A sundial's blade, hinged along its foot, must click into place upright and lie still when folded, even upside down. Above the flat brass plate that carries it, the hinge axis is at 2 mm. The foot is 1.2 mm square about that axis and 10.6 mm long, and the corner it turns over has a 0.1 mm chamfer. Two lugs hold the axis, 13.4 mm between centres; their necks are 1.5 mm long and 2.4 mm wide, and widen to 4 mm from 1 mm above the plate. The flat strip of plate is 4 mm wide and runs at least 2 mm past each lug's centre. The blade can rise 0.05 mm in its bearings and its weight exerts at most 0.19 N mm. A finger 28.4 mm from the axis should fold it with less than 1 N. A compass lies beneath, so iron is out. 300 a year.

With only 1.4 mm between plate and foot, a flat bow is the spring that fits. It is phosphor bronze, 0.5 mm thick, 4 mm wide and 17 mm long, laser cut, bowed over a mandrel and stress relieved. Its tips slide on the plate and its crown presses up on the foot.

As a simply supported beam it gives 43 N/mm. The crown is bent 4° further than it sits, for 0.25 mm of preload; less the bearing play, that is about 8.5 N. Acting 0.5 mm off the axis, it holds the blade with 4.3 N mm, 22 times the weight's moment.

Turning the foot over its corner adds 0.18 mm: 16 N, about 410 MPa at the crown and slightly less beside the slots. Folding takes about 0.2 N at the finger.

Slots of 2.0 x 2.6 mm pass loosely round the lugs' necks. They keep the leaf in place and let its tips move.

The model, in CadQuery:

```python
"""Leaf spring. As it sits: a bow whose two tips slide on the bridge, outside the lugs."""

from math import cos, radians, sin, tan
import cadquery as cq

BRIDGE_W = 4  # the flat strip of plate; leaf and lugs are as wide
AXIS_H = 2
LUG_T, LUG_X = 1.5, (-9, 4.4)
NECK_W = 2.4
LEAF_T, LEAF_SPAN, LEAF_ANGLE = 0.5, 17, 7
LEAF_SLOT = (LUG_T + 0.5, NECK_W + 0.2)
LEAF_SLOT_AT = (LEAF_SPAN - LUG_X[1] + LUG_X[0]) / 2 / cos(radians(LEAF_ANGLE))  # from the tip, along the flank
BLADE_T = 1.2
FOOT_H = AXIS_H - BLADE_T / 2  # the foot is square about the axis: the leaf holds it upright or folded


def polar(r, angle):
    return r * cos(radians(angle)), r * sin(radians(angle))


def leaf_bow():
    """Length of each straight flank, and the inner radius of the crown that brings it up to the gnomon's foot."""
    a = radians(LEAF_ANGLE)
    crown_r = (LEAF_SPAN / 2 * tan(a) - FOOT_H + LEAF_T) / (1 / cos(a) - 1)
    return (LEAF_SPAN / 2 - crown_r * sin(a)) / cos(a), crown_r


flank, crown_r = leaf_bow()
run, rise = polar(flank, LEAF_ANGLE)
dx, dz = polar(LEAF_T, 90 + LEAF_ANGLE)  # from the inner face to the outer
tip_x = LEAF_SPAN / 2
crown_x = tip_x - run

leaf = (
    cq.Workplane("XZ")
    .moveTo(-tip_x, 0)
    .lineTo(-crown_x, rise)
    .threePointArc((0, FOOT_H - LEAF_T), (crown_x, rise))
    .lineTo(tip_x, 0)
    .lineTo(tip_x - dx, dz)
    .lineTo(crown_x - dx, rise + dz)
    .threePointArc((0, FOOT_H), (-crown_x + dx, rise + dz))
    .lineTo(-tip_x + dx, dz)
    .close()
    .extrude(BRIDGE_W / 2, both=True)
)

slot = (
    cq.Workplane("XY")
    .box(*LEAF_SLOT, 4 * LEAF_T)
    .translate((LEAF_SLOT_AT, 0, 0))
    .rotate((0, 0, 0), (0, 1, 0), -LEAF_ANGLE)
    .translate((-LEAF_SPAN / 2, 0, 0))
)
leaf = leaf.cut(slot).cut(slot.mirror("YZ"))

result = leaf
```
